- Needed: 800 a year, two on each robot arm.
- Closes a service opening in the rounded end of a cast arm. Behind it are the screws that hold the arm to its drive.
- Datum: the seat face.
- The opening is a 75 mm bore, 11 mm deep, with a 0.5 mm lead-in.
- Round the seat is a recess 101 mm across and 7 mm deep; the cap should end flush with it.
- Six M3 threads on an 84 mm circle, 7 mm deep.
- Two slots, 10 mm wide and opposite each other, lead a screwdriver blade to the cap's edge, midway between screws.
- No load beyond knocks and hands, but people touch it, so no sharp edges or standing screw heads.
- Must keep out coolant mist to IP54 and survive repeated removal.

A round lid with a seal in a bore is lathe work, so I turn it from 6061 bar and drill the screw holes.

The seal is a 71 × 2 mm O-ring on a 74.9 mm spigot. Its groove is 71.8 mm in diameter, which leaves 1.6 mm to the bore and squeezes the cord by a fifth. Sealing in the bore makes the joint independent of how tight the small screws are, and the ring stays on the cap when it comes off.

The rim is 100 mm across and 7 mm thick, flush with the recess, with a 4 mm radius on its outer edge. Counterbores 3.2 mm deep sink the M3 heads and leave 3.8 mm under them. The inside is hollowed to 64 mm, down to a 3 mm floor, to save weight.

An O-ring holds a cap fast even with the screws out. Two notches under the rim, 1.2 mm high and 3 mm deep, line up with the slots and take the blade.

CAD program (CadQuery, mm):

```python
"""Grey cap."""

import cadquery as cq

LEAD = 0.5  # lead-in chamfers
CLEAR = {3: 3.4, 4: 4.5, 5: 5.5, 6: 6.6, 8: 9, 10: 11}
SINK = {3: 6.5, 4: 8, 5: 9.5, 6: 11}  # counterbores
COVER_ROUND = 4
COVER_FLOOR = 3
COVER_SINK = 3.2
CAP, CAP_THICK, CAP_PCD, CAP_SCREWS, CAP_TURN = 100, 7, 84, 6, 0
CAP_BORE, CAP_SPIGOT, CAP_HOLLOW = 75, 6, 64
GROOVE_WIDE = 2.65
CAP_GROOVE = 71.8
PRY_WIDE, PRY_HIGH, PRY_IN, PRY_TURN = 10, 1.2, 3, 90  # two notches under a cap's rim take a blade


def groove(d, low, wide=GROOVE_WIDE):
    """What an O-ring's groove takes from a spigot."""
    return cq.Workplane("XY").workplane(offset=low).circle(d / 2 + 5).circle(d / 2).extrude(wide)


CAP_GROOVE_LOW = -4.2

spigot = cq.Workplane("XY").circle((CAP_BORE - 0.1) / 2).extrude(-CAP_SPIGOT)
hollow = (
    cq.Workplane("XY")
    .workplane(offset=-CAP_SPIGOT)
    .circle(CAP_HOLLOW / 2)
    .extrude(CAP_SPIGOT + CAP_THICK - COVER_FLOOR)
)
notches = (
    cq.Workplane("XY")
    .polarArray(CAP / 2 - PRY_IN + PRY_WIDE / 2, PRY_TURN, 360, 2)
    .circle(PRY_WIDE / 2)
    .extrude(PRY_HIGH)
)

cap = (
    cq.Workplane("XY")
    .circle(CAP / 2)
    .extrude(CAP_THICK)
    .faces(">Z")
    .edges()
    .fillet(COVER_ROUND)
    .union(spigot)
    .cut(hollow)
    .faces("<Z")
    .edges()
    .chamfer(LEAD)
    .cut(groove(CAP_GROOVE, CAP_GROOVE_LOW))
)
cap = (
    cap.faces(">Z")
    .workplane(origin=(0, 0, CAP_THICK))
    .polarArray(CAP_PCD / 2, CAP_TURN, 360, CAP_SCREWS)
    .cboreHole(CLEAR[3], SINK[3], COVER_SINK)
    .cut(notches)
)

result = cap
```
